We need the upright pin about which a machine's console arm swings.

Two 15 mm thick brackets hold it, one at each end. They clamp to a slotted post at any height, so their spacing is yours. Each has two 6.6 mm holes, 18 mm apart about the pin's axis, for M6 x 30 screws.

The arm's hub is 50 mm high with a 30.1 mm greased bore, and turns midway between the brackets. A collar above and one below keep it in place. Each is 14 mm high, and their facing sides are 50.6 mm apart. Each collar is held by an 8 mm spring pin right through, parallel to the line between the bracket screws.

A hand leaning on the keyboard puts 200 N at 0.68 m from the axis, and the weight of arm and console adds 84 N m. A brass-tipped screw in the hub also presses on the running surface. Workshop air, hands, grease; 120 a year.

The hub's bore sets the diameter at 30 mm. Bright stainless bar (303) comes to size with a good running surface. It needs no coating, which the brass-tipped screw would scrape off, and it drills and taps easily. The part is sawn, cross-drilled and tapped, with no turning.

I make it 316 mm long. The load is 200 x 0.68 + 84 = 220 N m, and over that length it puts about 700 N sideways on each bracket. A column of 100 mm would put 2,200 N there.

Two 8 mm cross holes take the collars' pins, 32.3 mm either side of the middle. The bending moment there is about 88 N m. Even with the hole in the worst direction, the section keeps about 1,450 mm³, so the stress is some 60 MPa before the hole's notch effect.

Each end has two M6 threads 18 mm deep, 18 mm apart. The screws use 15 mm of them.

The model, in FreeCAD:

```python
"""Column."""

import FreeCAD as App
import Part
from FreeCAD import Vector

PORT_TAP = 18
COLUMN_D = 30
COLUMN_L = 316
COLUMN_PCD = 18
SLEEVE_H = 50
COLLAR_H = 14
END_PLAY = 0.6
COLLAR_AT = (SLEEVE_H + END_PLAY + COLLAR_H) / 2
CROSS_PIN = 8
SIDES = (-1, 1)

column = Part.makeCylinder(COLUMN_D / 2, COLUMN_L)

ports = [
    Part.makeCylinder(3, PORT_TAP, Vector(s * COLUMN_PCD / 2, 0, z))
    for z in (0, COLUMN_L - PORT_TAP)
    for s in SIDES
]

cross_pins = [
    Part.makeCylinder(
        CROSS_PIN / 2,
        2 * COLUMN_D,
        Vector(-COLUMN_D, 0, COLUMN_L / 2 + s * COLLAR_AT),
        Vector(1, 0, 0),
    )
    for s in SIDES
]

result = column.cut(ports + cross_pins)
Part.show(result)
```
